- Drives the large gear of a robot's base axis from a servo motor.
- Datum: the shoulder of the motor shaft. The shaft is Ø35 and ends 74 mm from there, with a key 10 wide and 50 long and an M8 thread in its end.
- Mating gear: module 3, 100 straight teeth, 20° pressure angle, from 44 to 74 mm from the shoulder; centres 186 mm apart.
- Motor: 105 N m at peak, up to 3000 rpm, reversing all day.
- Flank play costs accuracy at the arm's tip: the pair has about 0.12 mm at the teeth, which is 0.06 mm at the tip.
- The pinion goes in and out with the motor, through an Ø86 opening.
- It runs in grease and is held endways by a washer and screw.
- Needed: 200 a year.

The centre distance fixes the tooth count: 2 × 186 / 3 − 100 = 24. The tip diameter is then 78 mm, which passes the 86 mm opening.

At 105 N m the teeth carry 105 / 0.036 = 2.9 kN. Over 30 mm of width that is about 95 MPa of bending and 610 MPa of contact pressure. The contact pressure, reversing all day, is the reason for a case-hardened steel. The blank is turned from bar, hobbed and broached, then hardened, and its seats are ground.

The teeth are 32 mm wide, 1 mm more than the mating gear at each end, so small errors in mounting don't narrow the contact. A plain 56 mm hub reaches back to the shoulder. The whole length is 75 mm, 1 mm more than the shaft, so the end washer clamps the pinion and not the shaft. Each tooth is thinned by 0.06 mm, half of the pair's play.

CAD program (CadQuery, mm):

```python
"""J1 pinion."""

import math
import cadquery as cq

LEAD = 1  # lead-in chamfer of pilots and seats


def polar(radius, angle, x=0, y=0):
    return x + radius * math.cos(math.radians(angle)), y + radius * math.sin(math.radians(angle))


class Motor:
    """An AC servo motor. Its flange lies on z = 0, the shaft points to -z and the sockets to +x."""

    def __init__(self, shaft_d, key):
        self.shaft_d = shaft_d
        self.key = key  # width, height, length, depth in the hub


BIG_MOTOR = Motor(35, (10, 8, 50, 3.3))


class Gears:
    """The spur stage ahead of a hollow reducer."""

    def __init__(self, module, pinion, width):
        self.module = module
        self.pinion = pinion
        self.width = width


J1_GEARS = Gears(3, 24, 30)
BACKLASH = 0.02  # of the module, off each gear: 0.06 mm at full reach for J1; a gear shop hones the flanks after hardening, which the programs leave out


def teeth(module, count, z=0):
    """Involute teeth of 20 degrees; the first one points along x."""
    pitch, pressure = module * count / 2, math.radians(20)
    base, tip, root = pitch * math.cos(pressure), pitch + module, pitch - 1.25 * module
    involute = lambda a: math.tan(a) - a
    half = lambda r: math.degrees((math.pi / 2 - BACKLASH) / count + involute(pressure) - involute(math.acos(min(base / r, 1))))
    low = max(base, root)
    middle = (low + tip) / 2
    outline = cq.Workplane("XY", origin=(0, 0, z)).moveTo(*polar(low, -half(low)))
    for k in range(count):
        at, following = 360 * k / count, 360 * (k + 1) / count
        outline = (
            outline
            .threePointArc(polar(middle, at - half(middle)), polar(tip, at - half(tip)))
            .lineTo(*polar(tip, at + half(tip)))
            .threePointArc(polar(middle, at + half(middle)), polar(low, at + half(low)))
        )
        if low > root:
            outline = outline.lineTo(*polar(root, at + half(low))).lineTo(*polar(root, following - half(low)))
        if k < count - 1:
            outline = outline.lineTo(*polar(low, following - half(low)))
    return outline.close()


class Pinion:
    """A motor's pinion; its hub's end, on z = 0, seats on the shaft's shoulder."""

    def __init__(self, gears, motor, hub, length):
        self.gears = gears
        self.motor = motor
        self.hub = hub
        self.length = length


PINION1 = Pinion(J1_GEARS, BIG_MOTOR, 56, 75)
size = PINION1

start = size.length - size.gears.width - 2
width, reach = size.motor.key[0], size.motor.shaft_d / 2 + size.motor.key[3]
keyway = cq.Workplane("XY").box(reach, width, size.length, centered=(False, True, False))

gear = (
    cq.Workplane("XY")
    .circle(size.hub / 2)
    .extrude(start)
    .union(teeth(size.gears.module, size.gears.pinion, start).extrude(size.length - start))
    .cut(cq.Workplane("XY").circle(size.motor.shaft_d / 2).extrude(size.length))
    .faces("<Z")
    .edges(cq.selectors.RadiusNthSelector(0))
    .chamfer(LEAD)
    .cut(keyway)
)

result = gear
```
